Four push keys on the front of a portable fibre splicer work its light meter and fault light. One part must provide all four.

- Datum: centre of the key row, on the inner face of the front wall.
- The wall is 2.5 mm thick, with four round-ended openings, 11.6 x 6.6 mm, at 13.7 mm pitch.
- A circuit board stands upright behind the wall, its face 2.1 mm behind the datum. Ribs back it at its ends only, with 0.1 mm of play to the rear at their foot, 5.2 mm below the datum. They taper by 0.5 degree, so the play grows toward the top. The wall's inner face leans outward by 1 degree, so the gap widens toward the top. The board carries one low tactile switch behind each opening, at most 1.6 mm high.
- Free room between wall and board: 29.5 mm to each side, 5.2 mm below and 7.3 mm above the datum.
- Keys must be found by a gloved finger, return by themselves and keep dust out.
- Outdoor use, -10 to +50 °C.
- 8,000 a year.

Four loose keys would each need a guide and a seal, so I join them in one silicone mat, bonded to the wall in front of the board. The mat is 57 x 9.8 mm and 2.1 mm thick, which just fills the gap at the datum.

The board alone doesn't hold the mat tight enough to keep dust out. Nothing squeezes it, and with the board's play (0.1 + 10.1 x tan 0.5° = 0.188 mm) and the wall's lean (4.9 x tan 1° = 0.086 mm) it could stand 0.27 mm off the wall at its upper edge. So I have the outer 0.8 mm of its front face bonded to the wall all round with silicone adhesive, of the neutral-curing kind, which gives off no acid to corrode the switches. Above and below the pockets the rim is 1 mm wide, so the adhesive ends only 0.2 mm short of the webs, and would stiffen the keys if it reached them. It is therefore metered and laid along the outer edge, where any surplus can run outward. A jig centres the keys in their openings and presses the mat flat until the adhesive has set, and only then does the board slide down behind it. A worn mat has to be cut free.

Each key is 11 x 6 mm, leaving 0.3 mm all round in its opening. It rises 4.6 mm from the mat, so it stands 2.1 mm outside the wall, and its top edge is rounded by 0.7 mm.

Behind each key a pocket 1.7 mm deep clears the switch. It is 12.6 x 7.8 mm, larger than the key, so a web 0.4 mm thick and 0.8 to 0.9 mm wide is left round it. That web bends when the key is pressed and brings it back. Silicone stays soft in the cold.

The ribs let the board in only from above, with its switches standing 1.6 mm proud. Even at the mat's upper edge that leaves less than 0.8 mm (2.1 + 0.27 - 1.6 = 0.77 mm) for a rim 2.1 mm thick, so the switches would jam on a closed rim or tear it from the wall. Each pocket is therefore open at the top, through a channel 1.7 mm deep and 8 mm wide. It passes a switch 7 mm wide with 0.5 mm to each side, and I ask the board's designer for switches no wider than that, terminals included. The skin left in front of the channel is 0.4 mm thick and is bonded like the rest of the rim, so the seal stays whole; the jig has four tongues that press it to the wall. There the free skin reaches from the key to the adhesive, 1.1 mm instead of 0.9 mm, and bends a little more easily.

The part is compression moulded. All pockets and channels open to the back and all keys to the front, with 1 degree of draft on the keys, so a plain two-part mould releases it.

The model, in CadQuery:

```python
"""Front keypad."""

import cadquery as cq

DRAFT = 1
FRONT_KEY = (11, 6)
FRONT_KEY_PITCH = 13.7
MAT_T = 2.1
WEB_T = 0.4
SWITCH_WAY = 8


def keypad(key, pitch, height, size):
    """Four keys on thin webs; the mat's face is z = 0, and each switch stands in a pocket below."""
    mat = (
        cq.Workplane("XY", origin=(0, 0, -MAT_T))
        .rect(*size)
        .extrude(MAT_T)
        .edges("|Z")
        .fillet(1.5)
    )
    pockets = (
        cq.Workplane("XY", origin=(0, 0, -MAT_T))
        .rarray(pitch, 1, 4, 1)
        .slot2D(key[0] + 1.6, key[1] + 1.8)
        .extrude(MAT_T - WEB_T)
    )
    keys = (
        cq.Workplane("XY")
        .rarray(pitch, 1, 4, 1)
        .slot2D(*key)
        .extrude(height, taper=DRAFT)
    )
    return mat.cut(pockets).union(keys)


# The board's switches slide down into their pockets through channels behind the upper rim
channels = (
    cq.Workplane("XY", origin=(0, 3, -MAT_T))
    .rarray(FRONT_KEY_PITCH, 1, 4, 1)
    .rect(SWITCH_WAY, 6)
    .extrude(MAT_T - WEB_T)
)

# The outer 0.8 mm of the mat's face is bonded to the wall, clear of the webs
result = (
    keypad(FRONT_KEY, FRONT_KEY_PITCH, 4.6, (57, 9.8))
    .faces(">Z")
    .edges()
    .fillet(0.7)
    .cut(channels)
)
```
